This part keeps a lower row of 3.175 mm balls in a linear carriage when it is off the rail, and carries a rubber sealing strip, vulcanised to its underside at roughly 170 C, beneath the steel body and on under both 8 mm end caps. Up from the body's underside and out from the rail's centre, the row is at 5.4 and 7.4, the steel rib guarding its far side has its edge at 7.03 and 7.7, and the rail is 7.5 out at the foot, narrowing to 5.2 at 3.85 up. The body, 39.4 long, offers a step under its leg, 1.9 up and 11.4 out, a channel wall 6.9 out, a 1.1 by 45 degree chamfer on the corner between step and wall, and a 1.5 hole 1.1 deep at mid-length, 9.8 out; each cap has a dovetail groove 9.4 out, 1.8 wide at 1 up where it meets the body, with 30 degree sides, narrowing by 0.6 degrees a side away from the body. Yearly need: 600,000.

Vulcanising heat rules out acetal, which melts at about that temperature, so I mould this in glass-filled polyamide.

A flange 0.9 mm thick lies against the step under the leg. From it a nose rises between rail and channel wall, 0.2 mm clear of the rail and 0.15 mm clear of the balls. Its tip stands about 2.9 mm from the steel rib's edge, too narrow for a 3.175 mm ball.

A 1.55 mm peg at mid-length presses into the 1.5 mm hole, so the part grows evenly toward both ends when warm; the nose and flange stop 0.25 mm short of each cap. Beyond them, dovetail tails run on under the caps to a total length of 54.9 mm. They taper to match the grooves, so each cap holds its tail without play and the strip is backed nearly to its ends. The mould's parting steps from nose to flange, and the core forms the ball edge and the peg.

The model, in FreeCAD:

```python
"""Lower retainer. Keeps a lower row in: its flange lies in the leg's rebate on a middle peg, and its tails carry the bottom seal on under both caps"""

import math

import FreeCAD as App
import Part
from FreeCAD import Vector

RAIL_W = 15
RAIL_LAND, RAIL_SHOULDER, WAIST_R = 1.8, 0.7, 2  # 45 degree flanks run from land and shoulder into a waist of 10.4
RAIL_GAP = 0.2  # rib, caps and retainers clear the rail by this
BALL_D = 3.175
ROW_X, ROW_Y, ROW_MID = 7.4, 2.5, 7.9  # the loaded rows lie ROW_Y above and below ROW_MID
BALL_GAP = 0.15  # the retainers clear the balls by this
BODY_L = 39.4
ROOT_R = 0.5
RACE_X = 6.9  # the raceways reach this far in, past the contact of a ball at the static rating
REBATE_X, REBATE_H, REBATE_CHAMFER = 11.4, 1.9, 1.1  # an open rebate under each leg seats a lower retainer
PEG_D = 1.55
LEAD_IN = 0.2
CAP_L = 8
DRAFT, FIT = 0.6, 0.1  # FIT: play a side of mouldings in their seats
FLANGE_Y = 1
MID_PEG_X = 9.8
MID_PEG_L = 1
TAIL_X, TAIL_W, TAIL_ANGLE = 9.4, 1.8, 30  # a lower retainer's dovetails; TAIL_W at their underside
END_PLAY = 0.25  # room at each end for the retainers to grow when warm
RETAINER_L = BODY_L - 2 * END_PLAY
RAIL_SIDE, WAIST_Y = RAIL_W / 2, (RAIL_SHOULDER + ROW_MID - RAIL_LAND / 2) / 2
LEAN = CAP_L * math.tan(math.radians(DRAFT))


def symmetric(half):
    """A closed outline from the corners of its right half, which run upward."""
    return [*half, *[(-x, y) for x, y in reversed(half)], half[0]]


def peg(diameter, length):
    pin = Part.makeCylinder(diameter / 2, length)
    top = [e for e in pin.Edges if e.CenterOfMass.z > length - LEAD_IN / 2]
    return pin.makeChamfer(LEAD_IN, top)


def tail():
    """A tapered dovetail, which sits under the cap without play"""
    angle = math.radians(TAIL_ANGLE)
    sections = []
    for z, lean in ((0, 0), (CAP_L, LEAN)):
        half = [(TAIL_W / 2 + (y - FLANGE_Y) * math.tan(angle) - lean / math.cos(angle), y)
                for y in (FLANGE_Y, REBATE_H)]
        sections.append(Part.makePolygon([Vector(TAIL_X + x, y, RETAINER_L / 2 + z) for x, y in symmetric(half)]))
    return Part.makeLoft(sections, True, True)


back, edge = RACE_X - FIT, REBATE_X - ROOT_R

# The flank and the waist that clear the rail
side = RAIL_SIDE + RAIL_GAP
shoulder = RAIL_SHOULDER + RAIL_GAP * math.tan(math.radians(22.5))
waist_r = WAIST_R - RAIL_GAP
waist_x = side - (WAIST_Y - shoulder) + waist_r * math.sqrt(2)  # centre of the waist's arc
reach = waist_r / math.sqrt(2)

z = -RETAINER_L / 2
corners = [(waist_x - reach, WAIST_Y - reach), (side - (FLANGE_Y - shoulder), FLANGE_Y),
           (edge, FLANGE_Y), (edge, REBATE_H), (back + REBATE_CHAMFER, REBATE_H),
           (back, REBATE_H + REBATE_CHAMFER), (back, ROW_MID - ROW_Y), (waist_x - reach, WAIST_Y + reach)]
points = [Vector(x, y, z) for x, y in corners]
waist = Part.Arc(points[-1], Vector(waist_x - waist_r, WAIST_Y, z), points[0]).toShape()
outline = Part.Wire(Part.makePolygon(points).Edges + [waist])
retainer = Part.Face(outline).extrude(Vector(0, 0, RETAINER_L))

# The groove that clears the balls of the lower row
retainer = retainer.cut(Part.makeCylinder(BALL_D / 2 + BALL_GAP, RETAINER_L + 2,
                                          Vector(ROW_X, ROW_MID - ROW_Y, z - 1)))

end_tail = tail()
mid_peg = peg(PEG_D, MID_PEG_L)
mid_peg.Placement = App.Placement(Vector(MID_PEG_X, REBATE_H, 0), App.Rotation(Vector(1, 0, 0), -90))
retainer = retainer.multiFuse([end_tail, end_tail.mirror(Vector(0, 0, 0), Vector(0, 0, 1)), mid_peg])

result = retainer.removeSplitter()
Part.show(result)
```
